A cooking head tilts by hand on a 30 mm journal and must lock in five positions, 27 degrees apart, with end stops half a degree beyond the last ones; this fixed part does both, 1,000 a year, in steam and splashes. All radii are from the journal's axis and angles from the middle position: a sprung plunger with a 6 mm tip reaches in to radius 28.5 and lifts by 6 mm, and the lug that guides it, 22 mm wide with its inner end at radius 34 and 2 mm corners, sweeps round the part and must meet the stops. The part lies against a flat spacer with 9.5 mm of room, held by countersunk M6 screws at radius 26 (105, 168 and 231 degrees) and 6 mm spring pins at radius 22 (-12 and 200 degrees), all counted counterclockwise as seen from the spacer, and a hard pull on the lever brings 61 N m.

At the tip, 61 N m becomes 61 / 0.031 = 2 kN on a narrow line of contact, which would dent soft stainless. So the wheel is 8 mm plate of 420, laser-cut, drilled and countersunk while soft, then hardened and tempered.

The notches are 6.6 mm wide for the 6 mm tip, which leaves the head about a degree of play but lets the tip drop in without aiming. Their roots lie at radius 28, so the tip doesn't touch bottom. Between notches the rim is at radius 33. The lifted tip, at 34.5, passes over it, and the lug clears it by 1 mm.

Outside the lug's sweep the plate rises to radius 40. The two shoulders are cut parallel to the lug's sides and meet them over about 2.5 mm beyond its rounded corners, so no separate stops are needed.

The two pins stand 42 mm apart and take both the torque and the tip's push, so the harder loaded one sees about 61 / 0.042 + 2,000 / 2 = 2.5 kN. The screws only clamp. A 31 mm bore clears the journal.

The part in FreeCAD (millimetres):

```python
"""Index wheel. Hardened, with five notches for the plunger; the lever stands along x. The two shoulders stop the hub's lug. Its outer face is z = 0."""

import math
import FreeCAD as App
import Part
from FreeCAD import Vector

CLEAR = {3: 3.4, 4: 4.5, 5: 5.5, 6: 6.6, 8: 9, 10: 11, 12: 13.5}
INDEX_T, INDEX_R, INDEX_ROOT, INDEX_STOP_R, INDEX_HOLE = 8, 33, 28, 40, 31
NOTCH_W, NOTCH_STEP, NOTCHES, OVERRUN = 6.6, 27, range(-2, 3), 0.5
INDEX_SCREW_R, INDEX_SCREW_ANGLES = 26, (105, 168, 231)         # from the lever as it stands
INDEX_PIN = (6, 24)
INDEX_PIN_R = 22
INDEX_PIN_ANGLES = (-12, 200)
LUG_W = 22
TILT_RANGE = [-NOTCH_STEP * NOTCHES[-1] - OVERRUN, -NOTCH_STEP * NOTCHES[0] + OVERRUN]


def polar(r, degrees, about=(0, 0)):
    return about[0] + r * math.cos(math.radians(degrees)), about[1] + r * math.sin(math.radians(degrees))


INDEX_HOLES = [polar(INDEX_SCREW_R, a) for a in INDEX_SCREW_ANGLES]
INDEX_PIN_HOLES = [polar(INDEX_PIN_R, a) for a in INDEX_PIN_ANGLES]
COUNTERSINK_D = 13.6

low, high = -TILT_RANGE[1], -TILT_RANGE[0]
sweep_of_lug = [polar(LUG_W / 2, low - 90), polar(LUG_W / 2, low - 90, polar(80, low)), polar(120, (low + high) / 2), polar(LUG_W / 2, high + 90, polar(80, high)), polar(LUG_W / 2, high + 90)]
outline = Part.makePolygon([Vector(*q) for q in sweep_of_lug + sweep_of_lug[:1]])
lug_space = Part.Face(outline).extrude(Vector(0, 0, INDEX_T))

wheel = Part.makeCylinder(INDEX_STOP_R, INDEX_T).cut(lug_space)
wheel = wheel.fuse(Part.makeCylinder(INDEX_R, INDEX_T)).removeSplitter()
wheel = wheel.cut(Part.makeCylinder(INDEX_HOLE / 2, INDEX_T))

notch = Part.makeBox(10, NOTCH_W, INDEX_T, Vector(INDEX_ROOT, -NOTCH_W / 2, 0))
notch = notch.makeFillet(0.5, [e for e in notch.Edges if e.BoundBox.ZLength > INDEX_T / 2])
for n in NOTCHES:
    wheel = wheel.cut(notch.rotated(Vector(0, 0, 0), Vector(0, 0, 1), n * NOTCH_STEP))

for x, y in INDEX_HOLES:
    wheel = wheel.cut(Part.makeCylinder(CLEAR[6] / 2, INDEX_T, Vector(x, y, 0)))
    wheel = wheel.cut(Part.makeCone(COUNTERSINK_D / 2, 0, COUNTERSINK_D / 2, Vector(x, y, 0)))
for x, y in INDEX_PIN_HOLES:
    wheel = wheel.cut(Part.makeCylinder(INDEX_PIN[0] / 2, INDEX_T, Vector(x, y, 0)))

result = wheel.removeSplitter()
Part.show(result)
```
